- Running tyre for a sealed ball bearing, 14 mm outside and 7 mm wide, in the guide of a fast linear axis.
- Datum: the upright bearing axis and the bearing's mid-height.
- It runs in a rail groove with two hardened 45° ways. The groove is 10 mm high at its mouth, 7 mm from the axis, and 4.4 mm high at its floor, 9.8 mm from the axis.
- Load from the bearing: 276 N down and 276 N towards the rail's side; rarely 85 N up.
- An M5 thin nut, 8 mm across flats, sits against the bearing's lower face.
- The next roller's axis is 20.5 mm away.
- 4,300 rpm at top speed; 8,000 km of travel.
- Eight per axis, 4,000 a year.

Rolling contact on hardened ways calls for through-hardened 100Cr6, turned from bar and then ground in the bore and on both flanks.

The tyre is 19 mm across and 8.4 mm wide. Its rim clears the groove's floor by 0.3 mm, so only the flanks carry, and it stays 1.5 mm from its neighbour. Each flank is crowned to 25 mm radius and touches its way at 8.9 mm from the axis, 3.1 mm above or below the middle. The small contact limits scrubbing and forgives slight tilt.

The usual load pushes the bearing down, so a 0.7 mm lip under its outer ring takes it: 276 / (π × 14 × 0.7) = 9 MPa in mean shear, with more on the side that touches the rail. The lip's 12.4 mm opening lets the nut through. The rare upward load rests on the press fit, for which the bore is ground to 13.985 ± 0.003 mm. Its grip is to be tested.

The model, in build123d:

```python
"""Roller. About its middle. The rim clears the groove's floor; the lip under the bearing takes the usual downward load, and the press fit a load that lifts."""

import math
from build123d import *

LEAD_IN = 0.3
RAIL_W = 66
WAY_MOUTH = 10
ROLLER_Y = 40
BEARING_D = 14
BEARING_B = 7
ROLLER_D, ROLLER_B, ROLLER_LIP, ROLLER_GRIP = 19, 8.4, 12.4, 0.015  # a tyre pressed on the bearing
CROWN_R, TOUCH_H = 25, 3.1  # each crowned flank touches its way this far from the middle
TOUCH_R = ROLLER_Y - RAIL_W / 2 + WAY_MOUTH / 2 - TOUCH_H
BELOW = (Align.CENTER, Align.CENTER, Align.MAX)


def bore(d, depth, lead_in=0.0):
    Cylinder(d / 2, depth, align=BELOW, mode=Mode.SUBTRACT)
    if lead_in:
        Cone(d / 2, d / 2 + lead_in, lead_in, align=BELOW, mode=Mode.SUBTRACT)


def level(z, up=1):
    return Plane(origin=(0, 0, z), x_dir=(1, 0, 0), z_dir=(0, 0, up))


def crown_centre(side):
    """Of the upper or lower flank's arc, as radius and height."""
    lean = CROWN_R * math.cos(math.radians(45))
    return TOUCH_R - lean, side * (TOUCH_H - lean)


with BuildPart() as roller:
    with BuildSketch(Plane.XZ):
        Rectangle(ROLLER_D / 2, ROLLER_B, align=(Align.MIN, Align.CENTER))
        for side in (-1, 1):
            with Locations(crown_centre(side)):
                Circle(CROWN_R, mode=Mode.INTERSECT)
    revolve(axis=Axis.Z)
    with Locations(level(ROLLER_B / 2)):
        bore(BEARING_D - ROLLER_GRIP, (ROLLER_B + BEARING_B) / 2, LEAD_IN)
        bore(ROLLER_LIP, ROLLER_B)

result = roller.part
```
